A small laser scanner juts out from each end of a delivery robot, and whatever the robot runs into would hit it first. Design the shield round it: two a robot, twenty a year.

The datum is the middle of four 4.5 mm holes in the end panel, 68 mm apart across and 50 mm in height. The panel is 1.5 mm thick and screwed to from inside. The scanner's base is 50 mm square, centred 33 mm in front of the panel, and reaches from 3.5 to 37.5 mm above the datum. The head above it must see freely to front and sides. The bracket under it is 48 mm wide and runs down the panel to 32.5 mm below the datum.

The drive can press the robot against a wall with 350 N. Rain must drain away, and foam cushions are stuck on the lower front corners.

The head needs a free view, so the shield can only be a wall round the base. I fold one strip of 1.5 mm 5052 into an open box: front, two sides and two returns that lie on the panel. With no top or bottom, rain falls through.

It is 75 mm high, from 37.5 below the datum to 37.5 above. So it ends level with the scanner's base and hides the bracket. It stands 64 mm out, which leaves 4.5 mm between scanner and front wall, and it is 90 mm wide.

Against a flat wall the two sides take the push end-on, 350 / (2 x 75 x 1.5) = 1.6 MPa.

The returns are 19 mm long and stop 2 mm short of the bracket. They carry pressed-in M4 nuts, so the screws come from inside the robot. Because the returns face each other, the last bends need a gooseneck punch. Then the guard is tumbled and painted.

The part in CadQuery (millimetres):

```python
"""Shelf guard."""

import cadquery as cq

SKIN = 1.5  # thickness of the guard's sheet and its inner bend radius
SHELF_W = 90
SHELF_D = 64
SHELF_H = 75
SHELF_RETURN = 19
SHELF_SCREWS = (68, 50)
CLINCH_HOLE = 5.4

# the bent sheet, as a closed sleeve
guard = (
    cq.Workplane("XY")
    .box(SHELF_W, SHELF_D, SHELF_H)
    .translate((0, -SHELF_D / 2, 0))
    .edges("|Z")
    .fillet(2 * SKIN)
    .faces("|Z")
    .shell(-SKIN)
)

# the gap between the returns
gap = cq.Workplane("XZ").rect(SHELF_W - 2 * SHELF_RETURN, SHELF_H).extrude(SKIN)

# the clinch holes in the returns
holes = (
    cq.Workplane("XZ")
    .rarray(*SHELF_SCREWS, 2, 2)
    .circle(CLINCH_HOLE / 2)
    .extrude(SKIN)
)

result = guard.cut(gap).cut(holes)
```
